Frame for the pipettor module of a microplate reader, 150 a year. It is tilted 90 degrees leftward by hand, so keep it light.

Datum: front locating pin, top of its collar; x right, y back, z up, in mm.

- Pins: 6 mm, at y 0 and 153; the module rests on their collars.
- Hinge leaf: at x -266; M4 screws at y 21/76/131, z 11.
- Rear wall, carrying all drives: x -264 to 132, y 150 to 156, z 2 to 314; M3 end threads at y 153, z 44/164/289.
- Tip stripper, 14 x 104: descends through the floor at x 10, y 75.
- Two trays, 100 wide, leave rightward at y 74; loaded, they fill z 15–33 and 65–124. Lugs reaching forward to y 16 must strike the wall.
- Door frames: 2.9 mm screws at y 9/141, z 20/70.
- Handle: at x 134; M4, y 46/106, z 179.
- Front panel: at y -4, its lower edge notched 32 wide and 3 high at the front pin; M4, x -253/121, z 34/244.
- Roof: z 314, sloping down 60 degrees forward of y 23.

Because someone lifts this frame by hand, it is 2 mm aluminium 5052, laser cut, folded and anodised. About 0.16 m² x 2 mm weighs 0.9 kg; in steel it would be 2.5 kg.

A floor and two sides make a trough, 396 mm wide inside to take the rear wall. It is open behind, so that wall slides in with its drives already fitted.

The front edges fold inward as 20 mm flanges for the panel's screws. They begin 12 mm up, clear of the floor's bends. The floor's front edge runs through the front pin's axis, so a tab reaches forward round that pin. The 6.4 mm pin holes leave 0.2 mm all round, and the module finds its place again after each tilt.

The floor opening, 22 x 114 mm, clears the stripper by 4 and 5 mm. Doorways 106 mm wide give the trays at least 2 mm a side, yet leave 6 mm of wall in the lugs' way. M4 screws get 5.4 mm holes for pressed-in nuts, as 2 mm of sheet holds under three turns of thread.

CAD program (build123d, mm):

```python
"""Module shell. The brief's datum lies at x 280, y 30, z 166 here; the axes point the same way."""

import math
from build123d import *

CUT = Mode.SUBTRACT
X, Y, Z = (1, 0, 0), (0, 1, 0), (0, 0, 1)
SHEET, PLATE_T = 2, 6
BOX_X = (14, 414)
MODULE_Y = 26
WALL_Y = 180
REAR_Y = WALL_Y + PLATE_T
MODULE_Z = 166
MODULE_TOP = 480
PINS = [(280, 30), (280, WALL_Y + 3)]
TILT_Z = 162
TILT_LAND = 15
TILT_HOLES = (-55, 0, 55)
TILT_MID = 106
MODULE_EDGE_Z = (210, 330, 455)
FRONT_SCREWS = [(x, z) for x in (27, 401) for z in (200, 410)]
BROW_Y = 52
BROW_Z = 436
BROW_ANGLE = 60
BROW_KNEE = BROW_Y + SHEET * math.tan(math.radians(BROW_ANGLE / 2))
GRAB_SCREWS = [(TILT_MID + y, 345) for y in (-30, 30)]
SEATS = (108, 185, 235)  # heights of plate or rack in the trays; the first tray runs below this module
DOOR_H = (39, 39, 70)
LANE_Y = 105
DOOR_DROP = 9
DOORWAY_W = 106
FRAME_SCREWS = [(-66, 10), (66, 10)]
AXIS_X = 290  # the row of tips


def sketch_plane(axis, at):
    return {X: Plane.YZ.offset(at), Y: Plane.XZ.offset(-at), Z: Plane.XY.offset(at)}[axis]


def prism(axis, a, b, outline, mode=Mode.ADD):
    """Extrudes an outline of (u, v) or (u, v, corner radius) from a to b. Along X it lies in y, z; along Y in x, z."""
    with BuildSketch(sketch_plane(axis, a)) as face:
        Polygon(*[p[:2] for p in outline], align=None)
        for u, v, r in (p for p in outline if len(p) == 3 and p[2]):
            fillet(face.vertices().sort_by_distance((u, v, 0))[0], r)
    extrude(face.sketch, b - a, dir=axis, mode=mode)


def slabs(axis, a, b, places, w, h, r=0, mode=Mode.ADD):
    """Extrudes a rectangle at each place."""
    with BuildSketch(sketch_plane(axis, a)) as face:
        with Locations(*places):
            RectangleRounded(w, h, r) if r else Rectangle(w, h)
    extrude(face.sketch, b - a, dir=axis, mode=mode)


def rounds(axis, a, b, places, d, mode=Mode.ADD):
    """Extrudes a circle at each place."""
    with BuildSketch(sketch_plane(axis, a)) as face:
        with Locations(*places):
            Circle(d / 2)
    extrude(face.sketch, b - a, dir=axis, mode=mode)


def holes(axis, a, b, places, d):
    rounds(axis, a, b, places, d, CUT)


def around(centre, offsets):
    return [(centre[0] + a, centre[1] + b) for a, b in offsets]


def trough(y, bottom, top):
    """Floor and both sides of the module."""
    (a, b), t = BOX_X, SHEET
    prism(Y, *y, [(a, top), (a, bottom, 2 * t), (b, bottom, 2 * t), (b, top), (b - t, top), (b - t, bottom + t, t), (a + t, bottom + t, t), (a + t, top)])


def doorway(level):
    sill, head = SEATS[level] - 5, SEATS[level] - DOOR_DROP + DOOR_H[level] - 3
    slabs(X, BOX_X[1] - SHEET, BOX_X[1], [(LANE_Y, (sill + head) / 2)], DOORWAY_W, head - sill, 1, CUT)
    holes(X, BOX_X[1] - SHEET, BOX_X[1], around((LANE_Y, SEATS[level] - DOOR_DROP), FRAME_SCREWS), 3.4)


(a, b), t, y = BOX_X, SHEET, MODULE_Y
with BuildPart() as shell:
    trough((y + 2 * t, REAR_Y + 4), MODULE_Z, MODULE_TOP)
    knee, top = BROW_KNEE + 0.2, MODULE_TOP
    prism(X, a, b, [(y, top - (knee - y) * math.tan(math.radians(BROW_ANGLE))), (knee, top, t), (knee + 5, top), (knee + 5, top + 1), (y, top + 1)], CUT)
    for x, s in ((a, 1), (b, -1)):  # flanges for the front panel
        prism(Z, MODULE_Z + 12, BROW_Z - 8, [(x, y + 3 * t), (x, y, 2 * t), (x + 20 * s, y), (x + 20 * s, y + t), (x + t * s, y + t, t), (x + t * s, y + 3 * t)])
    slabs(Z, MODULE_Z, MODULE_Z + t, PINS[:1], 30, 22, 3)
    holes(Z, MODULE_Z, MODULE_Z + t, PINS, 6.4)
    slabs(Z, MODULE_Z, MODULE_Z + t, [(AXIS_X, LANE_Y)], 22, 114, 4, CUT)  # the tips go down through here
    for level in (1, 2):
        doorway(level)
    holes(X, b - t, b, GRAB_SCREWS, 5.4)
    holes(X, a, b, [(WALL_Y + 3, z) for z in MODULE_EDGE_Z], 3.4)
    holes(X, a, a + t, [(TILT_MID + k, TILT_Z + TILT_LAND) for k in TILT_HOLES], 5.4)
    holes(Y, y, y + t, FRONT_SCREWS, 5.4)

result = shell.part
```
